- Gripping surface on the first link of each finger and the thumb of a robot hand that holds objects of up to 1 kg.
- Datum: the link's lower pivot, with z along the link and y toward the object.
- It sits on a hard urethane bone, 17 mm wide, whose flat front lies at y = 7 from about z = 8 to 31.
- A 0.7 mm cord runs in the middle plane. When the lower joint bends, it swings out of the bone's end below z = 10.5, toward the pad.
- With the lower joint folded to 90°, the palm's edge lies 11.3 mm from the pivot.
- With the upper joint folded, the next link's pad fills a 9 mm radius about y = 14.5, z = 38.
- Dry indoor use, with bottles, cans and tools. 80 are needed a year.

A grip on unknown shapes wants a soft, high-friction face that can't peel off. I cast polyurethane of 30 Shore A straight onto the bone as a second pour, which bonds without glue or screws.

The crest stands at y = 11. That gives 4 mm of soft material and still passes the palm's edge by 0.3 mm when the finger folds. Toward the upper joint the pad falls away on a 20 mm radius. The next link's pad then comes within 0.9 mm at full fold without jamming. The lower end rounds off at 9 mm.

The long side edges are rounded by 3 mm, so the link has no hard corner to catch on an object. A notch 2.2 mm wide in the lower end, up to z = 10.5, lets the cord swing out without cutting into the pad.

The part in CadQuery (millimetres):

```python
"""Base pad."""

import cadquery as cq

BASE_L = 40
BONE_W = 17
CREST = 11
PAD_SEAT = 7  # the hard core ends here and the soft pad begins
PAD_R = 3
BASE_START = 7.3
SLOT_W = 2.2
LINER_START = 10.5

rise, fall = BASE_START + 8, max(BASE_L - 20.5, BASE_START + 8)
heel, toe = 9, 20  # radii of the pad's two ends
heel_r, toe_r = heel - 0.01, toe - 0.01

skin = (
    cq.Workplane("YZ")
    .moveTo(-2 * CREST, rise - heel)
    .lineTo(CREST - heel_r, rise - heel)
    .tangentArcPoint((CREST, rise - heel + heel_r), relative=False)
    .lineTo(CREST, fall + toe - toe_r)
    .tangentArcPoint((CREST - toe_r, fall + toe), relative=False)
    .lineTo(-2 * CREST, fall + toe)
    .close()
    .extrude(BONE_W / 2, both=True)
    .faces("<X or >X")
    .edges("not <Y")
    .fillet(PAD_R)
)

core = (
    cq.Workplane("XZ", origin=(0, PAD_SEAT, 0))
    .rect(2 * BONE_W, 4 * BASE_L)
    .extrude(4 * CREST)
)

# the tendon of the bent digit
slot = (
    cq.Workplane("XZ")
    .center(0, LINER_START / 2)
    .rect(SLOT_W, LINER_START)
    .extrude(-2 * CREST)
    .edges("|Y")
    .fillet(1.05)
)

result = skin.cut(core).cut(slot)
```
